Inside a short-circuit release, a steel plunger slides along the axis of a live coil. Design the piece that guides the plunger, stops it at the top and insulates it from the coil.

Heights are from the top of the fixed core's collar, 7.4 mm across, on which your piece stands. The core continues up inside it, 5.2 mm in diameter, to 5.0. The plunger is 4.9 mm in diameter and must stop with its top at 15.5; a 2.6 mm rod goes on up from it.

The coil is wound beforehand, 7.3 mm inside and 9.2 outside, and must sit from 0.85 to 13.6. Your piece enters it from below. A steel yoke with a slot 6.9 mm wide crosses from 13.9 to 14.9. The cover above has a 6.9 mm socket from 15.1 to its floor at 16.5, which holds the piece down.

The coil warms in service and heats sharply in a fault. Yearly need: 1.5 million.

One thin tube can do all three jobs. I mould it in flame-retardant PA6 with 30% glass, which insulates and stays stiff beside a hot coil.

Since it enters a finished coil from below, it has a single flange, at the foot: 9 mm across and 0.85 mm thick, which sets the coil's height and keeps it off the core's collar. The barrel starts at 7.05 mm and tapers upwards by its draft, so it passes coil, yoke slot and socket. A short cone at the top leads it into the socket.

The bore is 5.4 mm at the foot and about 5.1 at the top, so the plunger keeps 0.1 mm a side at its tightest. Inner and outer draft run the same way, which keeps the wall near 0.8 mm throughout. The top is closed to a 2.9 mm hole: that 1 mm end wall stops the plunger and lets its rod through.

The model, in FreeCAD:

```python
"""Bobbin. The top of the core's collar, from which the brief counts heights, lies at z = 21.5 here."""

import math

import FreeCAD as App
import Part
from FreeCAD import Vector

draft = 0.55
deck_z = (38, 39.5)
contact_z = 17.2
contact_t = 1
plate_z = (contact_z + contact_t, 19.6)
coil_z = (22.35, 35.1)
coil_bore = 7.3
yoke_t = 1
core_z = (plate_z[1] + yoke_t, 26.5)
core_d = 5.2
core_collar = (7.4, 0.9)
plunger_top = 37
striker_d = 2.6


def post(d, w, taper=0):
    """A round post from w[0] up to w[1]; it narrows by taper on the way."""
    h = w[1] - w[0]
    base = Vector(0, 0, w[0])
    if taper == 0:
        return Part.makeCylinder(d / 2, h, base)
    return Part.makeCone(d / 2, d / 2 - h * math.tan(math.radians(taper)), h, base)


foot = core_z[0] + core_collar[1]
bobbin = post(9, (foot, coil_z[0]))
bobbin = bobbin.fuse(post(coil_bore - 0.25, (foot, deck_z[0] - 0.5), draft))
bobbin = bobbin.fuse(post(coil_bore - 0.6, (deck_z[0] - 0.5, deck_z[0]), 30))  # lead-in for the cover's socket
bobbin = bobbin.cut(post(core_d + 0.2, (foot, plunger_top), draft))
bobbin = bobbin.cut(post(striker_d + 0.3, (plunger_top, deck_z[0])))

result = bobbin.removeSplitter()
Part.show(result)
```
